- Joins the central rail of a trailer dolly to its cross-beam, and must unbolt for shipping.
- Datum: the beam's centre. The beam is 38 mm square, with corners of 5 mm radius, and runs crosswise.
- The rail is 50 mm square tube and runs straight back from the beam. Its centre is 1 mm below the datum. Its nose is welded to this part.
- The beam has sleeved holes for four M10 bolts: two vertical at ±28 mm, and two level, fore and aft, at ±44 mm. All cross the beam's centreline. Washers are 20 mm across.
- Vertical load from rail to beam: 2.96 kN, and 1.5 times that without yielding.
- A 150 N side push at the handle, about 0.9 m behind, twists the joint by about 135 Nm in plan.
- Used and stored outdoors; 4,000 a year.

Bolts in two directions call for two faces at right angles, and rolled angle has them ready-made. I saw 120 mm of 50 × 40 × 5 in S235, drill it, weld it to the rail and powder-coat it.

The 40 mm leg lies on the beam, so the vertical load presses on the beam's top and doesn't hang on the bolts. The 50 mm leg hangs behind the beam and matches the rail's height, so it backs the whole nose.

All four holes are 11 mm and lie 24 mm from the heel, which puts them on the beam's centreline. The level bolts, 88 mm apart, resist the twist with about 135 / 0.088 = 1.5 kN each. Their washers start 34 mm from the middle and so clear the rail's side by 9 mm. The length leaves 10.5 mm of metal beyond the outer holes.

The part in FreeCAD (millimetres):

```python
"""Bracket. Angle 50 x 40 x 5 along z, with its heel on the axis. x points down and y forward; the beam's centre is at (24, 24, 0)."""

import FreeCAD as App
import Part
from FreeCAD import Vector

FRAME_TUBE = (38, 38, 2.5)
FRAME = FRAME_TUBE[0]
PLATE_T = 5
BOLT_HOLE = 11
UPRIGHT_BOLT_X, LEVEL_BOLT_X = 28, 44
BRACKET_L, BRACKET_TOP, BRACKET_BACK = 120, 40, 50
RAIL_Y = FRAME / 2 + PLATE_T

# its root radius, which the beam's corner clears, is left out
profile = Part.makePolygon(
    [
        Vector(x, y, -BRACKET_L / 2)
        for x, y in [
            (0, 0),
            (BRACKET_BACK, 0),
            (BRACKET_BACK, PLATE_T),
            (PLATE_T, PLATE_T),
            (PLATE_T, BRACKET_TOP),
            (0, BRACKET_TOP),
            (0, 0),
        ]
    ]
)
bracket = Part.Face(profile).extrude(Vector(0, 0, BRACKET_L))

for z in (-UPRIGHT_BOLT_X, UPRIGHT_BOLT_X):
    bracket = bracket.cut(
        Part.makeCylinder(BOLT_HOLE / 2, PLATE_T, Vector(0, RAIL_Y, z), Vector(1, 0, 0))
    )
for z in (-LEVEL_BOLT_X, LEVEL_BOLT_X):
    bracket = bracket.cut(
        Part.makeCylinder(BOLT_HOLE / 2, PLATE_T, Vector(RAIL_Y, 0, z), Vector(0, 1, 0))
    )

result = bracket
Part.show(result)
```
